The drone's power distribution board carries 44 V on bare solder joints, and it sits over an aluminium floor plate. Something has to hold it off that plate at four points.

Heights are from the plate's upper face. M3 screws come up through the plate at x ±58, y ±33.5 mm, and lock nuts go on above the board. The board is 2 mm thick, with sockets standing 8.4 mm above it and their soldered pins showing below. Battery leads cross overhead, with their undersides at 20.2 mm. The board weighs little, but rotor vibration never stops in flight, and some damp gets in. Make it for 800 pieces a year.

Heights settle this part. Board and sockets take 10.4 mm of the 20.2 mm under the leads, so the post can't exceed 9.8 mm. I make it 8 mm: the sockets then end 1.8 mm below the leads, and the soldered pins keep as much air as possible above the metal plate.

Acetal insulates, so a post that touches a copper area does no harm, and it takes up hardly any water. It turns cleanly from rod, and 800 a year doesn't call for a mould.

The post is a plain sleeve, 7 mm outside with a 3.4 mm bore for the M3 screw. That leaves a 1.8 mm wall and about 29 mm² under the board. The screw carries the pull and the sleeve only compression, so it needs no thread or flange, and it can go in either way up.

CAD program (build123d, mm):

```python
"""Board post."""

from build123d import *

CLEAR = {3: 3.4, 4: 4.5, 6: 6.6}  # clearance holes
POST_H = 8
POST_D = 7
ON_FLOOR = (Align.CENTER, Align.CENTER, Align.MIN)
CUT = Mode.SUBTRACT


def holes(d, spots, z0, z1):
    with Locations(*[(x, y, (z0 + z1) / 2) for x, y in spots]):
        Cylinder(d / 2, abs(z1 - z0), mode=CUT)


with BuildPart() as post:
    Cylinder(POST_D / 2, POST_H, align=ON_FLOOR)
    holes(CLEAR[3], [(0, 0)], 0, POST_H)

result = post.part
```
